On the front of a server's battery module, a cover has to keep a light pipe from coming out forwards while its lens still shows. The panel's face spans x ±33 and z 3.4 to 18.3 mm; the lens is 2.5 mm across at x 28.4, z 12.1, flush with the face, and the pipe's 3.8 mm head begins 0.25 mm behind it. The cover lies in a recess moulded in the face to its outline, 0.25 mm deep and with 0.2 mm to spare all round. Keep clear of six air holes, which together span x -20.2 to 8.3 and z 4.8 to 9.4, and of a latch tab just in front of the panel, x 9.4 to 19.4 and up to z 13.2; 20,000 are needed a year.

The head lies 0.25 mm behind the face, so the cover is 0.25 mm polycarbonate film, held by an adhesive backing. Its window is 2.7 mm across. That clears the 2.5 mm lens and still overlaps the 3.8 mm head by 0.55 mm all round, which keeps the pipe in.

The film covers the panel to within 0.7 mm of its edges. One stepped cut-out from below clears both obstacles: it rises to z 10.2 over the air holes and to z 13.6 round the latch tab. A single open cut-out leaves no thin webs between the holes, which would tear when the film is stripped from its liner. A steel-rule die cuts the outline and the window in one stroke.

CAD program (FreeCAD, mm):

```python
"""Overlay, drawn lying flat: x is the panel's x, y is the panel's z, and z points out of the panel's front, from the film's back at 0."""

import FreeCAD as App
import Part
from FreeCAD import Vector

BEZEL_W = 66
BEZEL_H = 14.9
BEZEL_Z = 3.4
BEZEL_TOP = BEZEL_Z + BEZEL_H
RIM = 0.7
OVERLAY_T = 0.25
SCREW_X = 14.4
WINDOW_X, WINDOW_Z, WINDOW_D = 28.4, 12.1, 2.7
OVERLAY_X, OVERLAY_Z = BEZEL_W / 2 - RIM, BEZEL_Z + RIM
OVERLAY_OUTLINE = [
    (-OVERLAY_X, OVERLAY_Z), (-21.4, OVERLAY_Z), (-21.4, 10.2), (SCREW_X - 6, 10.2), (SCREW_X - 6, 13.6),
    (SCREW_X + 6, 13.6), (SCREW_X + 6, OVERLAY_Z), (OVERLAY_X, OVERLAY_Z),
    (OVERLAY_X, BEZEL_TOP - RIM), (-OVERLAY_X, BEZEL_TOP - RIM)]

outline = Part.makePolygon([Vector(x, y, 0) for x, y in OVERLAY_OUTLINE + OVERLAY_OUTLINE[:1]])
film = Part.Face(outline).extrude(Vector(0, 0, OVERLAY_T))
window = Part.makeCylinder(WINDOW_D / 2, OVERLAY_T + 2, Vector(WINDOW_X, WINDOW_Z, -1))

result = film.cut(window)
Part.show(result)
```
